Two battery packs, each 48 x 155 x 58 mm and 960 g, lie side by side on this floor of an open box under a drone, which may land at 0.6 m/s. Measure aft from the line of the front posts: M3 posts stand 54 mm either side of the middle at 0 and 106 mm, the packs reach from 36 to 191 mm and may shift 20 mm either way, and 2 mm walls with 14.4 mm tabs plug in at the middle of the front line and at 52 mm to each side, 22 and 84 mm aft. The packs rest on rubber strips 5 mm wide and 1 mm thick, glued to the floor 8 and 41 mm to each side, from 36 to 176 mm. A 20 mm strap goes round packs and floor at 155 mm, and a driver must reach screws above, 45 mm out at 27.5 mm and 41.5 mm out at 108 mm. Three a year.

More than half of the packs' length lies behind the rear posts, so a landing bends the floor there. I run a tail 88 mm wide out to 184 mm and make the plate 3 mm thick in 6061-T6. My estimate for a 0.7 m/s landing with the packs fully aft is 173 MPa, against a yield of 240; it still needs a drop test. Bending stress falls with the square of thickness, so 2 mm would more than double it, past yield.

Laser cutting makes the many openings free of tooling. Three rows of 12.5 mm slots take out weight, but a strip 13 mm wide stays unslotted across the plate at the rear posts, where the load gathers. The walls' tabs get slots 16.8 x 2.2 mm. Notches 2 mm deep in the tail's edges keep the strap in place, and 7 mm holes pass the driver. The outer rubber strips, if left whole, close the rear two of these holes, so each needs a 10 mm gap centred at 108 mm.

The model, in CadQuery:

```python
"""Carrier floor. Its tail runs on under the packs, and has a notch in each edge for their strap. y runs aft, with the front posts at y = 20, and z = 0 is the underside."""

import cadquery as cq

M3_CLEAR = 3.4
SPINE_SPACERS = (83, 256)  # twice the x and y of the rear screws above
OUTLINE_R = 8
PILLAR_X, PILLAR_Y = 45, 47.5  # of the front screws above
CARRIER, CARRIER_Y, CARRIER_POSTS = (116, 118), 73, (108, 106)
FLOOR = 3  # thicker than the other plates: it bears the packs behind its rear posts through a landing
FLOOR_TAIL, TAIL_END = 88, 204  # carries the packs' rear halves
FLOOR_SLOT, FLOOR_STEP, FLOOR_ROWS = 12.5, 16, ((50, 46), (100, 44), (166, 62))  # y and length of each row
KEY_HOLE = 7  # passes the driver to each screw above
SIDE_WALL_X = 52
SIDE_TABS = 62
TAB_SLOT = (16.8, 2.2)
FRONT_WALL_Y = CARRIER_Y - CARRIER_POSTS[1] / 2
STRAP, SLING_Y, STRAP_NOTCH = (20, 1.5), 175, 2  # the strap's width and thickness, its y, and the depth of its notches
SIDES = (1, -1)
QUADRANTS = ((1, 1), (-1, 1), (-1, -1), (1, -1))  # rear right, rear left, front left, front right


def grid(pitches, y=0):
    """The four corners of a rectangle about (0, y)."""
    return [(sx * pitches[0] / 2, y + sy * pitches[1] / 2) for sx, sy in QUADRANTS]


def both(x, y=0):
    return [(side * x, y) for side in SIDES]


PILLAR_HOLES = grid((2 * PILLAR_X, 2 * PILLAR_Y))
HANG_HOLES = [*PILLAR_HOLES[:2], *grid(SPINE_SPACERS)[:2]]  # under the four screws that the driver must reach


def carrier_outline(front_tabs):
    """The plate under the box, without its tail: the holes for the posts, and the slots for the walls' tabs."""
    return (
        cq.Workplane("XY")
        .moveTo(0, CARRIER_Y)
        .rect(*CARRIER)
        .extrude(FLOOR)
        .edges("|Z")
        .fillet(5)
        .pushPoints(grid((2 * SIDE_WALL_X, SIDE_TABS), CARRIER_Y))
        .slot2D(*TAB_SLOT, 90)
        .cutBlind(FLOOR)
        .pushPoints(front_tabs)
        .slot2D(*TAB_SLOT)
        .cutBlind(FLOOR)
        .pushPoints(grid(CARRIER_POSTS, CARRIER_Y))
        .circle(M3_CLEAR / 2)
        .cutBlind(FLOOR)
    )


rear = CARRIER_Y + CARRIER[1] / 2
tail = cq.Workplane("XY").moveTo(0, (rear + TAIL_END) / 2).rect(FLOOR_TAIL, TAIL_END - rear).extrude(FLOOR)
tail_corners = cq.selectors.BoxSelector(
    (-FLOOR_TAIL / 2 - 1, rear - 1, 0), (FLOOR_TAIL / 2 + 1, TAIL_END + 1, FLOOR)
)
plate = (
    carrier_outline([(0, FRONT_WALL_Y)])
    .union(tail)
    .edges("|Z")
    .edges(tail_corners)
    .fillet(OUTLINE_R)
)

notches = (
    cq.Workplane("XY")
    .pushPoints(both(FLOOR_TAIL / 2, SLING_Y))
    .rect(2 * STRAP_NOTCH, STRAP[0] + 3)
    .extrude(FLOOR)
    .edges("|Z")
    .fillet(1)
)
plate = plate.cut(notches)

for y, length in FLOOR_ROWS:
    row = (
        cq.Workplane("XY", origin=(0, y, 0))
        .rarray(FLOOR_STEP, 1, 5, 1)
        .slot2D(length, FLOOR_SLOT, 90)
        .extrude(FLOOR)
    )
    plate = plate.cut(row)

result = plate.pushPoints(HANG_HOLES).circle(KEY_HOLE / 2).cutBlind(FLOOR)
```
